A rotary handle on a drawer's front panel works an interlock cam inside. This part joins them. Distances are from the panel's front face.

- Handle: bought, with an 8 mm square blind socket that ends 22 mm in front of the face.
- Cam: a 4 mm steel plate with an 8.1 mm square hole, its front 122 mm behind the face. It is welded on.
- Bearing: an 8 mm hole in a 2 mm steel plate whose front is 127 mm behind the face. Nothing else holds the part lengthwise, so handle and bearing plate must trap it without jamming.
- Torque: 5 N·m in use, 12 N·m when someone forces a locked handle.
- Indoor, a few turns a month.
- 1,400 a year.

The handle's socket sets the section, so the shaft starts as drawn 8 mm square bar. At 12 N·m the stress is 12,000 / (0.208 × 8³) = 113 N/mm² in shear. S355 yields in shear at about 205, and it welds well to the cam. The shaft then twists by about 2° between handle and cam.

The inner end is turned down to a journal of 7.8 mm diameter and 4 mm length, which runs in the 8 mm hole and passes right through the plate. A 0.5 mm chamfer helps it in.

The shoulder behind the journal stands 0.4 mm off the bearing plate, and the other end 0.4 mm off the socket's bottom. The shaft is trapped between the two without a circlip, and small errors in the panel's place do not clamp it. The whole part is 152.2 mm long.

It is sawn, turned at one end only, and zinc-plated after the cam is welded on.

The part in build123d (millimetres):

```python
"""Handle shaft. It runs from the handle's blind socket to a journal in the bearing plate (CHEEK), with play at each end.

z = 0 is the panel's front face and +z points out of the panel, so what lies behind the face has negative z.
FACE_Y, BOLT_Y and CHEEK_Y are measured inward from a plane 22 behind that face.
"""

from build123d import *

SHEET = 2
FACE_Y = -22
SHAFT = 8
GRIP_SOCKET = 22
SHAFT_PLAY = 0.4
BOLT_Y = 90
BRACKET_W = 26
CHEEK_Y, JOURNAL_D, JOURNAL_L, JOURNAL_LEAD = BOLT_Y + BRACKET_W / 2 + SHEET, 7.8, 4, 0.5


def block(x0, y0, z0, x1, y1, z1, mode=Mode.ADD):
    """A box between two corners."""
    with Locations(((x0 + x1) / 2, (y0 + y1) / 2, (z0 + z1) / 2)):
        Box(abs(x1 - x0), abs(y1 - y0), abs(z1 - z0), mode=mode)


def rod(diameter, z0, z1, x=0, y=0, mode=Mode.ADD):
    with Locations((x, y, (z0 + z1) / 2)):
        Cylinder(diameter / 2, abs(z1 - z0), mode=mode)


shoulder = FACE_Y - CHEEK_Y + SHAFT_PLAY
with BuildPart() as part:
    rod(JOURNAL_D, shoulder - JOURNAL_L, shoulder)
    chamfer(part.edges().sort_by(Axis.Z)[0], JOURNAL_LEAD)
    block(-SHAFT / 2, -SHAFT / 2, shoulder, SHAFT / 2, SHAFT / 2, GRIP_SOCKET - SHAFT_PLAY)

result = part.part
```
